The front legs of a towed parts cart take scrapes from pallets and other carts. A cover over the lower part of each leg's front face should take them instead, and be quick to replace.

- Leg face: steel, 130 mm wide. The middle 118 mm is flat; each side edge is a bend of 6 mm outside radius. Heights are from its lower end.
- Six 5.5 mm holes are in the leg: at -42, 0 and 42 from the middle, at heights 15 and 135.
- A reflector begins at height 151.
- A castor swivels below the leg, so nothing may hang lower than its end.
- It carries no load of the cart.
- Left and right legs are alike.
- Needed: 400 a year, for dry halls.

A flat plate is all that the job asks for. It is 130 x 150 mm, so it covers the leg's full width and stops 1 mm short of the reflector. The outer 6 mm on each side reaches over the leg's bends without support; a hard knock can bend it there, and the plate is then replaced.

I choose 2 mm 5052-H32 aluminium. It adds only about 0.1 kg per leg, and where a scrape goes through the paint it does not rust.

The six holes repeat the leg's pattern and lie evenly about the plate's middle. One part therefore fits both legs and can go on either way up. Corner radii of 3 mm leave no sharp points at shin height. The plate is laser-cut, tumbled to take the edges off and powder-coated.

The part in CadQuery (millimetres):

```python
"""Leg plate."""

import cadquery as cq

LEG_W = 130
SHIELD_T, SHIELD_H, SHIELD_SCREWS = 2, 150, (42, 120)
CLEARANCE = {3: 3.4, 4: 4.5, 5: 5.5, 6: 6.6, 8: 9, 10: 11}
SIDES = (-1, 1)

SHIELD_HOLES = [(k * SHIELD_SCREWS[0], SHIELD_H / 2 + s * SHIELD_SCREWS[1] / 2) for s in SIDES for k in (-1, 0, 1)]

plate = (
    cq.Workplane("XY")
    .center(0, SHIELD_H / 2)
    .rect(LEG_W, SHIELD_H)
    .extrude(SHIELD_T)
    .edges("|Z")
    .fillet(3)
)

holes = cq.Workplane("XY").pushPoints(SHIELD_HOLES).circle(CLEARANCE[5] / 2).extrude(SHIELD_T)

result = plate.cut(holes)
```
